- We need 150,000 latches a year, three per fuse disconnector, to hold it on a 35 mm top-hat rail indoors.
- Heights run from the housing's foot, depths from its back, widths from the pole's middle.
- The latch slides vertically in a polyamide channel, 22 mm wide, depth 1.3 to 4.5, with support behind it up to height 35.
- The rail's lower lip has its edge at height 39.9 to 40.1 and its back at depth 4.5. Pushing the unit on must move the latch down; a screwdriver from below frees it. 19 mm is free below the foot.
- A fixed shelf, heights 14 to 15.5, reaches from the left wall to 1.5 mm past the middle. It carries a coil spring: 3 mm diameter, 14 mm long, 3.4 N, 0.85 N/mm. The latch goes in from the right.
- Each side wall has a ridge 1 mm proud, heights 19.6 to 20.4. Pulled about 3 mm, the latch must park there until pushed back.
- 80 N up on the handle, 73 mm in front of the lip, loads each latch backwards with 80 x 73/35.2/3 = 55 N.

One flat plate, 2.8 mm thick, does the catching and parking. It is moulded in acetal, which slides well on polyamide and flexes repeatedly. All openings go straight through, so the mould needs no slides.

- **Catch:** the tip reaches 2 to 2.2 mm past the lip's edge. A 2.3 mm chamfer at its back lets the lip push it down. The lip's 55 N acts at most 7.1 mm above the support. Even on the 10.4 mm left beside the spring pocket that gives 55 x 7.1/(10.4 x 2.8²/6) = 29 MPa, which acetal stands.
- **Spring pocket:** it is 3.4 mm wide and open through the plate, since the spring is thicker than the plate. A gap to the left edge lets the latch slide over the shelf, which then stops it after 3.6 mm.
- **Pawls:** one at each edge, 1.8 mm thick, bends 0.7 mm to pass its ridge. Over 13.1 mm that strains it 1.5 x 1.8 x 0.7/13.1² = 1.1%. The nose is shallow for the pull and steeper for the return, so it holds against the spring.
- **Loop:** it stands 7 mm below the foot, with a 9 x 3 mm slot for the screwdriver.

CAD program (FreeCAD, mm):

```python
"""Rail latch. The spring lies in an open pocket; a pawl at each edge parks the latch behind a ridge of the housing"""

import math

import FreeCAD as App
import Part
from FreeCAD import Vector

LEFT, RIGHT = -1, 1
PLAY = 0.2
RIB = 1.5
PITCH = 27
HALF, INNER = PITCH / 2, 11
RAIL_FLOOR = 5.5
RAIL_SLOT = 1.2
RAIL_LOW = 39.9
LIP_BACK = RAIL_FLOOR - RAIL_SLOT
LATCH_BACK, LATCH_REACH, LATCH_TRAVEL, LOOP = 1.5, 2.2, 3.5, 7
PAWL_X, PAWL_T, PAWL_ROOT, PAWL_CREST, PAWL_SLOT = 8, 1.8, 35.5, 22.5, 1.1
COIL_SEAT = 15.5
COIL_D = 3
COIL_L = 14


def at(x, z):
    """A point on the back of the latch."""
    return Vector(x, -LATCH_BACK, z)


def shape(*points):
    """A polygon with its corners rounded."""
    corners = [at(*p[:2]) for p in points]
    rounds = []
    for i, p in enumerate(points):
        corner = corners[i]
        if len(p) == 3:
            r = p[2]
            a = (corners[i - 1] - corner).normalize()
            b = (corners[(i + 1) % len(corners)] - corner).normalize()
            half_angle = a.getAngle(b) / 2
            reach = r / math.tan(half_angle)
            middle = corner + (a + b).normalize() * (r / math.sin(half_angle) - r)
            rounds.append([corner + a * reach, middle, corner + b * reach])
        else:
            rounds.append([corner])
    edges = []
    for i, ends in enumerate(rounds):
        edges.append(Part.makeLine(rounds[i - 1][-1], ends[0]))
        if len(ends) == 3:
            edges.append(Part.Arc(*ends).toShape())
    return Part.Face(Part.Wire(edges))


w, tip, top, foot, stop = INNER - 0.3, RAIL_LOW + LATCH_REACH, COIL_SEAT + COIL_L, COIL_SEAT - RIB - 0.15, COIL_SEAT + LATCH_TRAVEL + 0.1
pocket, slot, edge = COIL_D / 2 + PLAY, PAWL_X - PAWL_SLOT, PAWL_X + PAWL_T
round_pawl = [(slot, stop), (HALF, stop), (HALF, PAWL_ROOT), (edge, PAWL_ROOT, 0.5), (edge, PAWL_CREST + 0.6), (w, PAWL_CREST), (w, PAWL_CREST - 0.2),
              (edge, PAWL_CREST - 1.8), (PAWL_X, PAWL_CREST - 1.8), (PAWL_X, PAWL_ROOT, 0.5), (slot, PAWL_ROOT, 0.5)]
thickness = Vector(0, LATCH_BACK - LIP_BACK, 0)

latch = shape((-7, -LOOP, 2), (7, -LOOP, 2), (7, 1, 1), (w, 4, 1), (w, tip), (-w, tip), (-w, stop), (-pocket, stop), (-pocket, top), (pocket, top), (pocket, foot),
              (-w, foot, 0.5), (-w, 4, 1), (-7, 1, 1)).extrude(thickness)
for side in (LEFT, RIGHT):
    latch = latch.cut(shape(*[(side * x, *rest) for x, *rest in round_pawl]).extrude(thickness))

middle, r = -LOOP / 2, 3 / 2
straight = 9 / 2 - r
loop = Part.Wire([
    Part.makeLine(at(-straight, middle - r), at(straight, middle - r)),
    Part.Arc(at(straight, middle - r), at(straight + r, middle), at(straight, middle + r)).toShape(),
    Part.makeLine(at(straight, middle + r), at(-straight, middle + r)),
    Part.Arc(at(-straight, middle + r), at(-straight - r, middle), at(-straight, middle - r)).toShape(),
])
latch = latch.cut(Part.Face(loop).extrude(thickness))

lead_in = [e for e in latch.Edges if e.CenterOfMass.z > tip - 0.01 and e.CenterOfMass.y > -LATCH_BACK - 0.01]
latch = latch.makeChamfer(LATCH_REACH + 0.1, lead_in)  # lead-in for the rail's lip

result = latch
Part.show(result)
```
